- Purpose: closes the rear of a welded outdoor cabinet (IP54) and steadies the equipment rack inside.
- Coordinates: x from the cabinet's middle, y backward from its front plane, z from the ground.
- Floor: top at z = 100, rear edge at y = 462. Roof: underside at z = 1,848, rear edge at y = 464.
- Rear posts: their flanges' rear faces lie at y = 462, x = 302 to 332 on both sides.
- Upper side panels: outer faces at x = ±357, ending at y = 444, from z = 1,644 up.
- Eave fillers: on each side a 2 mm plate at z = 1,644 to 1,646 shuts the gap between the post and this wall, x = 332 to 355 and y = 444 to 462. It is welded to post, side panel and wall.
- Side doors: outer faces at x = ±357, rear edges at y = 440, below z = 1,640. The posts behind them stand 25 mm further in.
- Two rails, 530 long, are welded to the inner face at z = 180 and 1,695. The rack's weight rests on the floor; the rails only keep it upright.
- No opening is needed. 1,000 a year, without large press tools.

The wall has to meet floor, roof, posts, side panels and eave fillers in seams that can be welded tight, so it is one sheet without a joint or a hole. I use 2 mm stainless 304, lasered and folded twice, then coated with the finished shell.

It is 714 wide and 1,748 high, which fills the height between floor and roof. Its inner face lies at y = 462, flat against the post flanges and the feet of the rails.

Each side has a rim folded 20 mm forward. At the top the rim meets the side panel edge to edge at y = 444, so that seam lies on a flat face and not on the corner. Lower down it leaves 4 mm to the side door and covers the 25 mm step back to the post. The rims also stiffen the two long edges. Both bends run the full height and need only a press brake.

The model, in OpenSCAD:

```openscad
// Back wall.

$fn = 96;

HEIGHT = 1850;
HALF = 357;
BACK = 464;
SKIN = 2;
THICK = 3;
RETURN = 20;  // folded rim of the doors and the back
PLINTH = 97;
FLOOR = PLINTH + THICK;

eps = 0.01;

// Area from front to back, with its two rear corners rounded.
module outline(half, front, back, radius) {
    hull() {
        translate([-half, front])
            square([2 * half, back - radius - front]);
        for (x = [-1, 1])
            translate([x * (half - radius), back - radius])
                circle(r = radius);
    }
}

// Section of a bent sheet; the inside radius is one thickness.
module folded(t) {
    difference() {
        outline(HALF, BACK - RETURN, BACK, 2 * t);
        outline(HALF - t, BACK - RETURN - eps, BACK - t, t);
    }
}

translate([0, 0, FLOOR])
    linear_extrude(height = HEIGHT - SKIN - FLOOR)
        folded(SKIN);
```
